The top plate of a lifting deck needs a fixing point near each tip corner. It is to be joined to the inner face of the deck's 12.7 mm steel side plate.

Take that inner face as datum. The screw is a countersunk M8, 16 mm long, and comes down through the 6.35 mm top plate 8.3 mm from the face. The top plate lies on the side plates, which carry the payload. The screw only keeps the corner down; allow 1 kN of lift if a carrier catches the edge.

When the deck is lowered, a fixed leg comes up to 2.6 mm below the top plate. Its edge is 26 mm from the datum face; nearer that face, the leg comes up to 15 mm below the top plate. Two to a truck, 400 a year, left and right.

This is a small flat steel lug, so it is laser-cut from 9.53 mm S355 plate and welded to the side plate, then drilled and tapped in a jig: the thread starts 4.3 mm from the welded edge, and welding would spoil it. S355 welds without trouble, and one shape serves both sides when turned round.

The screw reaches 9.65 mm below the top plate, so the plate thickness gives it thread over nearly its whole reach.

The tab stands out 22.3 mm, which stays 4 mm clear of the leg. That leaves 10 mm of steel beyond the thread. The welded edge is 36 mm long. With 1 kN at 8.3 mm it bends at 8,300 / (36 × 9.53² / 6) = 15 MPa. The free corners are rounded to 12 mm.

CAD program (build123d, mm):

```python
"""Deck tab. The screw's axis is at x = y = 0 and the underside at z = 0; the side plate's inner face lies at x = 8.3."""

import math
from build123d import *

T10 = 9.53
T13 = 12.7
CUT = Mode.SUBTRACT
DECK_HALF = 230
DECK_CORNER_SCREW = (209, 718)
CHEEK_X = DECK_HALF - T13


def outline(*corners):
    """The face inside the corners (x, y) or (x, y, radius)."""
    points, ends, edges = [Vector(*c[:2]) for c in corners], [], []
    for k, (p, c) in enumerate(zip(points, corners)):
        if len(c) == 2:
            ends.append([p])
            continue
        a, b = (points[k - 1] - p).normalized(), (points[(k + 1) % len(points)] - p).normalized()
        half = math.acos(a.dot(b)) / 2
        ends.append([p + a * (c[2] / math.tan(half)), p + (a + b).normalized() * (c[2] / math.sin(half) - c[2]), p + b * (c[2] / math.tan(half))])
    for here, ahead in zip(ends, ends[1:] + ends[:1]):
        if len(here) == 3:
            edges.append(Edge.make_three_point_arc(*here))
        if (ahead[0] - here[-1]).length > 1e-6:
            edges.append(Edge.make_line(here[-1], ahead[0]))
    face = Face(Wire(edges))
    return face if face.normal_at().Z > 0 else -face


def holes(d, places):
    with Locations(*places):
        Circle(d / 2, mode=CUT)


edge = CHEEK_X - DECK_CORNER_SCREW[0]
with BuildPart() as part:
    with BuildSketch():
        add(outline((edge, -18), (edge, 18), (-14, 18, 12), (-14, -18, 12)))
        holes(8, [(0, 0)])
    extrude(amount=T10)

result = part.part
```
